This bracket hangs a robot's hip pitch drive under its hip yaw drive, so the whole leg hangs on it. Datum: the yaw axis at that drive's output face, looking down.

Above: output face 54 across, pilot 16, six M5 threads and three 4 mm dowels on a 36 circle.

Below: the pitch axis is level, runs sideways and lies 74 down. The pitch drive slides in from outboard. Its flange seats 12 outboard of the yaw axis, with M4 screws at 45° steps on a 104 circle; its body, 96 across, reaches 33 inboard. A trim ring 116 across meets you 27 inboard, and a cover 116 across surrounds the drive outboard of its seat.

The thigh swings 100° forward and 30° back about the pitch axis; its cross member passes 66 from that axis, and hangs below it when the leg is straight.

Peaks: 151 N m about the pitch axis, 151 fore-and-aft, 86 about the yaw axis. 200 a year.

With trim of 116 mm on both sides, I make the yoke the middle of the same drum. Its 58 mm radius clears the thigh's cross member by 8. It is milled from a 7075 block on four sides.

A ring 14 mm thick carries the drive's flange. Inboard of it the bore opens to 109, which leaves a light 3.5 mm skirt.

The neck rises to a square of 54, the size of the output face, with 12 mm hollows where it leaves the drum. Outboard it starts 0.5 above the drive's cover.

The neck's M5 screws can only be reached from inside the drum, before the pitch drive goes in. So the drum is open below, 72 wide, and the screws sit in deep counterbores with 9 mm of grip. The opening costs three of the eight M4 places. The five that remain each hold 151/(5 × 0.052) = 580 N.

Yaw torque goes through the dowels: 86/(3 × 0.018) = 1.6 kN each, 127 MPa in shear.

The model, in FreeCAD:

```python
"""Pitch yoke. The middle of the drum round the hip pitch drive; it flows up into a neck to the yaw drive. Underneath it is open, for the neck's screws.
z counts up from the floor, so that the datum, the yaw drive's output face, lies at z = 724; x points outboard from the yaw axis."""

import math
import FreeCAD as App
import Part
from FreeCAD import Vector

HIP_YAW_Z = 724
HIP_PITCH_Z = 650
LEAD = 0.5  # lead-in chamfer
PITCH = {2: 0.4, 2.5: 0.45, 3: 0.5, 4: 0.7, 5: 0.8, 6: 1, 8: 1.25}
CLEAR = {2: 2.4, 2.5: 2.9, 3: 3.4, 4: 4.5, 5: 5.5, 6: 6.6}
CAP_HEAD = {2: (3.8, 1.5), 2.5: (4.5, 2), 3: (5.5, 2.5), 4: (7, 3), 5: (8.5, 4), 6: (10, 5)}  # diameter, key
LARGE_D, LARGE_MOUNT, LARGE_BOLT_CIRCLE, LARGE_BOLT = 96, 47, 104, 4
MEDIUM_OUT_CIRCLE, MEDIUM_OUT_SCREW, MEDIUM_DOWEL, MEDIUM_PILOT = 36, 5, 4, 16
OUT_ANGLES = range(30, 360, 60)
DOWEL_ANGLES = (0, 120, 240)
HIP_DRUM_D = 116
YOKE_HALF = 27
YOKE_BLEND = 12
YOKE_GAP = 72
INNER_PLATE = (-46, -35)
X, Z = Vector(1, 0, 0), Vector(0, 0, 1)


def pitch_circle(x, diameter, angles):
    """Points round the pitch axis; the angles count from the top toward +y."""
    return [Vector(x, diameter / 2 * math.sin(math.radians(a)), HIP_PITCH_Z + diameter / 2 * math.cos(math.radians(a))) for a in angles]


def yaw_circle(z, diameter, angles):
    """Points round the yaw axis; the angles count from +y toward +x."""
    return [Vector(diameter / 2 * math.sin(math.radians(a)), diameter / 2 * math.cos(math.radians(a)), z) for a in angles]


def sink(shape, places, direction, *steps):
    """Cuts a round hole of (diameter, depth) steps at each place, along the direction."""
    points = [Vector(0, 0, steps[0][1])] + [Vector(d / 2, 0, depth) for d, depth in steps]
    if steps[-1][0]:
        points.append(Vector(0, 0, steps[-1][1]))
    tool = Part.Face(Part.makePolygon(points + points[:1])).revolve(Vector(0, 0, 0), Z, 360)
    for place in places:
        hole = tool.copy()
        hole.Placement = App.Placement(place, App.Rotation(Z, direction))
        shape = shape.cut(hole)
    return shape


def holes(shape, places, direction, d, depth, lead=0):
    steps = [(d + 2 * lead, 0)] if lead else []
    return sink(shape, places, direction, *steps, (d, lead), (d, depth))


def tapped(shape, places, direction, d, depth, runout=3):
    """Threads, drawn at their major diameter; a blind one runs on as its core hole."""
    core, floor = d - PITCH[d], depth + runout * PITCH[d]
    return sink(shape, places, direction, (d, 0), (d, depth), (core, depth), (core, floor), (0, floor + 0.18 * core))


def counterbored(shape, places, direction, d, depth, seat):
    wide = CAP_HEAD[d][0] + 1
    return sink(shape, places, direction, (wide, 0), (wide, seat), (CLEAR[d], seat), (CLEAR[d], depth))


YOKE_BOLT_ANGLES, YOKE_NECK_Z, YOKE_GRIP, YOKE_WEB = (0, 45, 90, 270, 315), HIP_PITCH_Z + HIP_DRUM_D / 2 + 0.5, 9, 14

face, r, aside = INNER_PLATE[1] + LARGE_MOUNT, HIP_DRUM_D / 2, YOKE_HALF + YOKE_BLEND
blend = HIP_PITCH_Z + math.sqrt((r + YOKE_BLEND + 0.2) ** 2 - aside ** 2)

# Drum and neck: arcs and tangents, counter-clockwise from the drum's right side
turn = math.atan2(blend - HIP_PITCH_Z, aside) - math.acos((r + YOKE_BLEND) / (r + YOKE_BLEND + 0.2))
right = [
    Vector(-YOKE_HALF, r * math.cos(turn), HIP_PITCH_Z + r * math.sin(turn)),
    Vector(-YOKE_HALF, aside - YOKE_BLEND * math.cos(turn), blend - YOKE_BLEND * math.sin(turn)),
    Vector(-YOKE_HALF, aside - YOKE_BLEND * math.cos(turn / 2), blend - YOKE_BLEND * math.sin(turn / 2)),
    Vector(-YOKE_HALF, YOKE_HALF, blend),
    Vector(-YOKE_HALF, YOKE_HALF, HIP_YAW_Z - 1),
    Vector(-YOKE_HALF, YOKE_HALF - 1 + math.sqrt(0.5), HIP_YAW_Z - 1 + math.sqrt(0.5)),
    Vector(-YOKE_HALF, YOKE_HALF - 1, HIP_YAW_Z),
]
left = [Vector(p.x, -p.y, p.z) for p in reversed(right)]
curves = [
    Part.LineSegment(right[0], right[1]),
    Part.Arc(right[1], right[2], right[3]),
    Part.LineSegment(right[3], right[4]),
    Part.Arc(right[4], right[5], right[6]),
    Part.LineSegment(right[6], left[0]),
    Part.Arc(left[0], left[1], left[2]),
    Part.LineSegment(left[2], left[3]),
    Part.Arc(left[3], left[4], left[5]),
    Part.LineSegment(left[5], left[6]),
    Part.Arc(left[6], Vector(-YOKE_HALF, 0, HIP_PITCH_Z - r), right[0]),
]
profile = Part.Face(Part.Wire([c.toShape() for c in curves]))
yoke = profile.extrude(Vector(2 * YOKE_HALF, 0, 0))

# Only the neck reaches outboard of the drive's mounting face
low = HIP_PITCH_Z - r - 1
yoke = yoke.cut(Part.makeBox(YOKE_HALF - face + 1, 2 * r + 2, YOKE_NECK_Z - low, Vector(face, -r - 1, low)))
# Open underneath
yoke = yoke.cut(Part.makeBox(2 * YOKE_HALF + 2, YOKE_GAP, HIP_PITCH_Z - low, Vector(-YOKE_HALF - 1, -YOKE_GAP / 2, low)))

yoke = sink(yoke, [Vector(INNER_PLATE[1], 0, HIP_PITCH_Z)], X,
            (HIP_DRUM_D - 7, 0), (HIP_DRUM_D - 7, LARGE_MOUNT - YOKE_WEB), (LARGE_D, LARGE_MOUNT - YOKE_WEB), (LARGE_D, LARGE_MOUNT))
yoke = tapped(yoke, pitch_circle(face, LARGE_BOLT_CIRCLE, YOKE_BOLT_ANGLES), -X, LARGE_BOLT, 9)
yoke = counterbored(yoke, yaw_circle(HIP_YAW_Z - 34, MEDIUM_OUT_CIRCLE, OUT_ANGLES), Z, MEDIUM_OUT_SCREW, 34, 34 - YOKE_GRIP)
yoke = holes(yoke, [Vector(0, 0, HIP_YAW_Z)], -Z, MEDIUM_PILOT, 12, LEAD)
yoke = holes(yoke, yaw_circle(HIP_YAW_Z, MEDIUM_OUT_CIRCLE, DOWEL_ANGLES), -Z, MEDIUM_DOWEL + 0.02, 34)

result = yoke
Part.show(result)
```
